This end cover closes the pulley end of a 2.2 kW motor and carries the front bearing, keeping the rotor central in a 0.4 mm air gap. Measured forward from the joint with the frame, a 52 × 15 mm bearing ends at 31 mm and a 40 × 7 mm shaft seal ends at 38.5 mm, both on a 25 mm shaft; the frame offers a 140 mm bore and three M5 threads at 79.5 mm radius, one straight below the axis and the others at 120 degrees. Coil ends reach 9 mm forward at up to 64 mm radius, the pulley starts at 65 mm, and the mounting surface lies 90 mm below the axis. The bearing loads the cover with 750 N radially and 100 N forward, in dust and splashing water, and 50,000 are needed a year.

The air gap decides the accuracy, and 50,000 a year pays for a die. I die-cast the cover in A380 with walls of about 3 mm, then turn the spigot, bearing seat and seal seat in one chucking so that they share an axis.

- The spigot is 139.96 mm across and 4 mm long. In the 140 mm bore it can shift the rotor by only 0.02 mm.
- The bearing seat ends in a shoulder at 31 mm, which takes the 100 N thrust. The narrower seal seat continues from there.
- The housing wall is 4 mm thick, and six ribs tie it to the front wall against the 750 N pull.
- The spigot's inside radius of 67.6 mm leaves over 3 mm round the coil ends.
- Three ears, 11 mm high, take the bolts. Pockets cored from behind keep their walls even.
- The lowest ear reaches 86.5 mm from the axis and clears the mounting surface. The front ends at 41.5 mm, well short of the pulley.
- The front face slopes up to 49 mm radius, into its raised ring, which starts at about 48 mm. If the slope stopped at 47 mm, it would leave a groove under 1 mm wide and 1.5 mm deep, and the thin ridge that forms it in the die would soon break.

The part in build123d (millimetres):

```python
"""Front shield."""

import math
from functools import cache
from build123d import *

BORE = 140
BOLT_R = 79.5
BOLT_START = 30
RIM_R, RIM_T, DISH_R, WALL = 74.5, 4, 71.5, 3
SPIGOT_L, SPIGOT_IN, SPIGOT_PLAY, STOCK, LEAD_IN = 4, 67.6, 0.04, 0.5, 1
EAR_R, EAR_T, EAR_ROOT, EAR_TIP, BOLT_HOLE = 86.5, 11, 19, 13, 5.5
FACE_Z, RING_Z, RING_IN, RING_OUT = 38, 41.5, 48, 53
PAD_CIRCLE, PAD_D, PAD_START = 115, 14, 15  # blind pads on the IEC 90 B14 circle
HOUSING_R, SHAFT_HOLE, SHIELD_RIB = 30, 26.4, 2.5
BEARING_OD = 52
BEARING_W = 15
FRONT_BEARING_Y = -31
SEAL_OD = 40
SEAL_Y = -38.5


def outline(corners):
    with BuildSketch() as sketch:
        Polygon(*[c[:2] for c in corners], align=None)
        for u, v, radius in [c for c in corners if len(c) == 3]:
            fillet(sketch.vertices().sort_by_distance((u, v, 0))[0], radius)
    return sketch.sketch


def turned(corners, arc=360):
    with BuildPart() as body:
        with BuildSketch(Plane.XZ):
            add(outline(corners))
        revolve(axis=Axis.Z, revolution_arc=arc)
    return body.part


def tube(inner, outer, z0, z1):
    return turned([(inner, z0), (outer, z0), (outer, z1), (inner, z1)])


def symmetric(half):
    """The whole outline from its upper half."""
    return [(u, -v, *radius) for u, v, *radius in half] + half[::-1]


def lug(root, tip, height):
    with BuildPart() as block:
        with BuildSketch(Plane.XY.offset(-STOCK)):
            add(outline(symmetric([(SPIGOT_IN + 0.5, root / 2), (EAR_R, tip / 2, 2)])))
        extrude(amount=height + STOCK, taper=2)
        fillet(block.faces().sort_by(Axis.Z)[-1].edges().filter_by(lambda e: e.center().X > DISH_R), 0.6)
    return block.part


def ear_cores():
    """A pocket and the lead of the bolt hole keep an ear's walls even"""
    with BuildPart() as cores:
        with BuildSketch(Plane.XY.offset(-STOCK)):
            with Locations((DISH_R + 1.9, 0)):
                RectangleRounded(3.8, 10, 1.5)
            with Locations((BOLT_R, 0)):
                Circle(BOLT_HOLE / 2 - 0.3)
        extrude(amount=EAR_T - 2.5, taper=3)
    return cores.part


def cast_rim():
    """From the dish over the rim and the spigot to the inside, with stock for turning."""
    return [(DISH_R, RIM_T, 1), (RIM_R - 0.15, RIM_T, 1), (RIM_R, -STOCK), (BORE / 2 + STOCK + 0.1, -STOCK, 0.6),
            (BORE / 2 + STOCK - 0.1, -SPIGOT_L), (SPIGOT_IN, -SPIGOT_L)]


def cast_housing(mouth, floor):
    """The bearing housing from its outside to the floor of its bore, with stock for turning."""
    return [(HOUSING_R, mouth, 1), (BEARING_OD / 2 - 0.3, mouth), (BEARING_OD / 2 - 0.9, floor - STOCK, 0.8)]


def shield_rib(corners):
    with BuildPart() as rib:
        with BuildSketch(Plane.XZ):
            add(outline(corners))
        extrude(amount=SHIELD_RIB, both=True)
        low = min(c[1] for c in corners)
        with BuildSketch(Plane.YZ):
            add(outline([(side * (SHIELD_RIB / 2 + rise * 0.04 - 0.2), low + rise) for side, rise in ((-1, 0), (1, 0), (1, 30), (-1, 30))]))
        extrude(amount=RIM_R, mode=Mode.INTERSECT)
    return rib.part


def register():
    """What the lathe takes off the joint face and the spigot."""
    return tube((BORE - SPIGOT_PLAY) / 2, 100, -SPIGOT_L, 0)


def seat_bore(d, mouth, floor):
    """The seat of a bearing or seal, with a lead-in at its mouth."""
    wide = (d + LEAD_IN) / 2
    return turned([(0, 0), (wide, 0), (wide, mouth), (d / 2, mouth + LEAD_IN), (d / 2, floor), (0, floor)])


FRONT_FLOOR, SEAL_FLOOR = -FRONT_BEARING_Y, -SEAL_Y
FRONT_MOUTH = FRONT_FLOOR - BEARING_W - 1


@cache
def front_shield_casting():
    inside = FACE_Z - WALL
    with BuildPart() as shield:
        add(turned([(SHAFT_HOLE / 2 + 0.3, RING_Z), (24, RING_Z, 3), (29, FACE_Z, 3), (42, FACE_Z, 6), (RING_IN + 1, RING_Z - 1), (RING_IN + 1, FACE_Z + 1),  # the slope ends inside the ring
                    (RING_OUT - 1, FACE_Z + 1), (RING_OUT - 1, FACE_Z), (DISH_R - 0.8, FACE_Z - 0.5, 15), *cast_rim(), (SPIGOT_IN - 0.8, inside - 0.5, 11.5),
                    (HOUSING_R + 0.8, inside, 2), *cast_housing(FRONT_MOUTH, FRONT_FLOOR), (SEAL_OD / 2 - 0.3, FRONT_FLOOR - STOCK),
                    (SEAL_OD / 2 - 0.7, SEAL_FLOOR - STOCK, 0.8), (SHAFT_HOLE / 2, SEAL_FLOOR - STOCK)]))
        with BuildSketch(Plane.XY.offset(RING_Z)) as ring:
            Circle(RING_OUT - 0.3)
            with PolarLocations(PAD_CIRCLE / 2 - 3, 4, PAD_START):
                SlotCenterToCenter(6, PAD_D - 0.6)
            fillet(ring.vertices().filter_by(lambda v: abs(math.hypot(v.X, v.Y) - RING_OUT) < 0.5 and abs(v.Y) > 1), 1.5)
            Circle(RING_IN, mode=Mode.SUBTRACT)
        extrude(amount=-6.5, taper=-5)
        fillet(shield.faces().filter_by(Plane.XY).group_by(Axis.Z)[-1].sort_by(SortBy.AREA)[-1].outer_wire().edges(), 0.8)
        with PolarLocations(0, 3, BOLT_START):
            add(lug(EAR_ROOT, EAR_TIP, EAR_T))
            add(ear_cores(), mode=Mode.SUBTRACT)
        with PolarLocations(0, 6, BOLT_START):
            add(shield_rib([(HOUSING_R - 1, FRONT_MOUTH + 2), (HOUSING_R + 3, FRONT_MOUTH + 2), (65, inside - 5), (60, inside + 1), (HOUSING_R - 1, inside + 1)]))
    return shield.part


with BuildPart() as shield:
    add(front_shield_casting())
    add(register(), mode=Mode.SUBTRACT)
    add([seat_bore(BEARING_OD, FRONT_MOUTH, FRONT_FLOOR), seat_bore(SEAL_OD, FRONT_FLOOR, SEAL_FLOOR)], mode=Mode.SUBTRACT)
    with PolarLocations(BOLT_R, 3, BOLT_START):
        Hole(BOLT_HOLE / 2)

result = shield.part
```
